- Needed: 400,000 a year, two on each small quadcopter.
- Turns anticlockwise seen from above and must lift 12 g at 32,000 rpm, taking about 0.5 mN·m. Unloaded, the motor reaches 50,000 rpm.
- Datum: the motor's top face. A plain steel shaft, 0.8 mm in diameter, stands 4.5 mm above it. The motor's housing ends at 0.8 mm.
- The next rotor's axis is 50.5 mm away, with a propeller of the same size.
- A fixed shoulder, 0.7 mm above the datum, lies under the disc about 16 mm from the axis.
- Fitted by pushing straight down, and it must stay on in flight without other parts.
- Gets knocked by walls and fingers.

PP bends and recovers when a blade hits something, and it is light. At 32,000 rpm a blade of about 0.06 g centred 11 mm out pulls with 7 N, roughly 4 MPa at its root.

The diameter is 40 mm, which leaves 10.5 mm to the next disc. Two blades twist from 35° near the hub to 11° at the tip and are widest, 6.4 mm, at 11 mm radius. They are 0.75 mm thick over most of the span so the melt reaches the tip, then thin to 0.22 mm at the trailing edge. A thinner blade would be more efficient.

The hub is 3.3 mm across. Its bore is 0.76 mm, so it grips the shaft by 0.04 mm over about 3 mm, and a small cone leads the shaft in. The blades sit about 4 mm up the hub, clear of the shoulder. The mould's parting steps along the blade edges.

The model, in CadQuery:

```python
"""Propeller CCW. z = 0 is the hub's foot, 1.1 mm above the motor's top face; only MOTOR_TOP and HUB_LOW are heights in the aircraft."""

import math
import cadquery as cq

MOTOR_SHAFT_L = 4.5
MOTOR_TOP = 24.6
HUB_D, HUB_H, HUB_LOW, HUB_BORE = 3.3, 7.1, 25.7, 0.76
LEADING_EDGE, TRAILING_EDGE, BLADE_CAMBER = 0.25, 0.22, 0.04
NOSE_TAPER, TAIL_TAPER = 1.0, 1.6
BLADE = [(1.0, 2.0, 38, 3.7, 0.8), (2.5, 2.7, 35, 3.8, 0.8), (5, 4.4, 28, 3.9, 0.75), (8, 5.9, 22, 4.0, 0.75), (11, 6.4, 18, 4.1, 0.75), (14, 6.1, 15, 4.2, 0.75),
         (16.5, 5.2, 13, 4.3, 0.75), (18.3, 4.0, 12, 4.3, 0.75), (19.4, 2.6, 11, 4.3, 0.6), (20, 1.0, 11, 4.3, 0.3)]


def turned(profile):
    """A solid of (radius, z) points about the z axis; a third number rounds that corner."""
    points = [p[:2] for p in profile]
    outline = cq.Sketch().polygon(points + points[:1])
    for r, z, rounding in (p for p in profile if len(p) > 2):
        outline = outline.reset().vertices(cq.selectors.NearestToPointSelector((r, z, 0))).fillet(rounding)
    return cq.Workplane("XZ").placeSketch(outline.reset()).revolve(360, (0, 0, 0), (0, 1, 0))


def aerofoil(tail, nose, thick):
    """A cambered section with a rounded nose, thinned to its trailing edge."""
    chord = (nose - tail).Length
    rear, front = min(0.4, TAIL_TAPER / chord), 1 - min(0.3, NOSE_TAPER / chord)
    camber = lambda share, at: 4 * BLADE_CAMBER * chord * (share * (1 - 2 * at) + at ** 2)      # on the mean line's tangent at that share of the chord
    # control points: share of the chord from the tail, where their tangent touches the mean line, thickness
    net = [(0, 0, TRAILING_EDGE), (0.6 * rear, rear, thick), (rear, rear, thick), ((rear + front) / 2, rear, thick), (front, front, thick),
           (0.2 * front + 0.8, front, thick), (1, 1, LEADING_EDGE)]
    back, face = ([tail + (nose - tail) * share + cq.Vector(0, 0, camber(share, at) + side * t / 2) for share, at, t in net] for side in (1, -1))
    return cq.Wire.assembleEdges([*[cq.Edge.makeBezier(back[k:k + 3]) for k in (0, 2, 4)], cq.Edge.makeLine(back[-1], face[-1]),
                                  *[cq.Edge.makeBezier(face[::-1][k:k + 3]) for k in (0, 2, 4)], cq.Edge.makeLine(face[0], back[0])])


def blade_chords():
    """Trailing and leading edge at each station of the blade on +x, for anticlockwise turning."""
    return [[cq.Vector(r, side * wide / 2, z + side * wide / 2 * math.tan(math.radians(pitch))) for side in (-1, 1)] for r, wide, pitch, z, _ in BLADE]


def make_blade():
    sections = [aerofoil(*chord, thick / math.cos(math.radians(pitch))) for chord, (_, _, pitch, _, thick) in zip(blade_chords(), BLADE)]
    return cq.Workplane(obj=cq.Solid.makeLoft(sections))


def make_propeller_ccw():
    level = BLADE[0][3]
    hub = turned([(0, 0), (HUB_D / 2 - 0.2, 0, 0.2), (HUB_D / 2 - 0.18, 1.3), (HUB_D / 2 - 0.03, 1.4), (HUB_D / 2, level), (HUB_D / 2 - 0.04, HUB_H, 1.5), (0, HUB_H)])
    blade = make_blade()
    bore = cq.Workplane("XY").circle(HUB_BORE / 2).extrude(MOTOR_TOP + MOTOR_SHAFT_L - HUB_LOW)
    lead_in = cq.Workplane(obj=cq.Solid.makeCone(HUB_BORE / 2 + 0.2, HUB_BORE / 2, 0.3))
    return (
        hub
        .union(blade)
        .union(blade.rotate((0, 0, 0), (0, 0, 1), 180))
        .cut(bore)
        .cut(lead_in)
    )


result = make_propeller_ccw()
```
